Please design the lower half of the clamp that holds a drone's motor mount on its arm. The arm is a carbon tube of 30 mm outside diameter. Take its axis as datum.

The upper half is fixed. Its face lies 0.5 mm above the axis and has two M3 threads, 21 mm either side of the axis. The motor's plate stands on it. Two such clamps sit 84 mm apart along the arm, with the motor midway. At the inner clamp the tube has a 3.2 mm hole in its underside, on the centreline, which must be used to keep the motor upright.

At full thrust the motor lifts with 82 N, so each lower half pulls up on the tube with 41 N. A rotor torque of 2.5 N m adds 30 N sideways at each clamp. Expect vibration, spray and rinsing. Weight at the arm's tip matters. We need 2,400 a year, and one design should serve both positions.

The flight loads are small beside the grip that keeps the mount from working loose, so the screws set the section. I mill the cap from 6061-T6 and anodise it. It is 50 mm wide, 24.5 high and only 6 thick along the tube.

Two 3.4 mm holes meet the threads above. The face stops 0.5 mm below the axis, so a 1 mm gap remains for the screws to draw on.

An M3 thread through the crown takes a screw whose tip enters the tube's hole. That thread leaves 3 mm of the 6 mm thickness, so the crown is 10 deep. With 1.5 kN a screw and the tube seated evenly, tension there is 1,500 / (3 x 10) = 50 MPa. Bending adds about 30, against 240 at yield.

Two 6 mm eyes beside the crown take out 0.9 g and leave at least 2.3 mm to the screw holes. Every cap has the thread; the outer one leaves it empty.

The model, in CadQuery:

```python
"""Mount cap."""

import cadquery as cq

SIDES = (-1, 1)
M3, M4, M5, M6 = 3, 4, 5, 6
CLEAR = {M3: 3.4, M4: 4.5, M5: 5.5, M6: 6.6}
ARM_D = 30
SPLIT = 1  # the gap that a clamp's screws draw on
MOUNT_W, MOUNT_T, MOUNT_SCREW, MOUNT_EYE = 50, 6, 21, (14, 5.5, 6)  # the eye: from the middle, from the back, diameter
MOUNT_CAP_H = 25


def clamp_half(bore, width, height, thick, screw, hole, eye=None):
    """Half a tube clamp, under the tube's axis, which runs along x. A seat's screw holes are tapped, a cap's are clear."""
    half = (
        cq.Workplane("XY", origin=(0, 0, -height))
        .box(thick, width, height - SPLIT / 2, centered=(True, True, False))
        .cut(cq.Workplane("YZ").circle(bore / 2).extrude(thick, both=True))
    )
    if eye:
        eyes = (
            cq.Workplane("YZ")
            .pushPoints([(s * eye[0], eye[1] - height) for s in SIDES])
            .circle(eye[2] / 2)
            .extrude(thick, both=True)
        )
        half = half.cut(eyes)  # lightening
    return (
        half.copyWorkplane(cq.Workplane("XY"))
        .pushPoints([(0, s * screw) for s in SIDES])
        .hole(hole)
    )


half = clamp_half(ARM_D, MOUNT_W, MOUNT_CAP_H, MOUNT_T, MOUNT_SCREW, CLEAR[M3], MOUNT_EYE)
cap = half.copyWorkplane(cq.Workplane("XY")).hole(M3)  # for the locating screw

result = cap
```
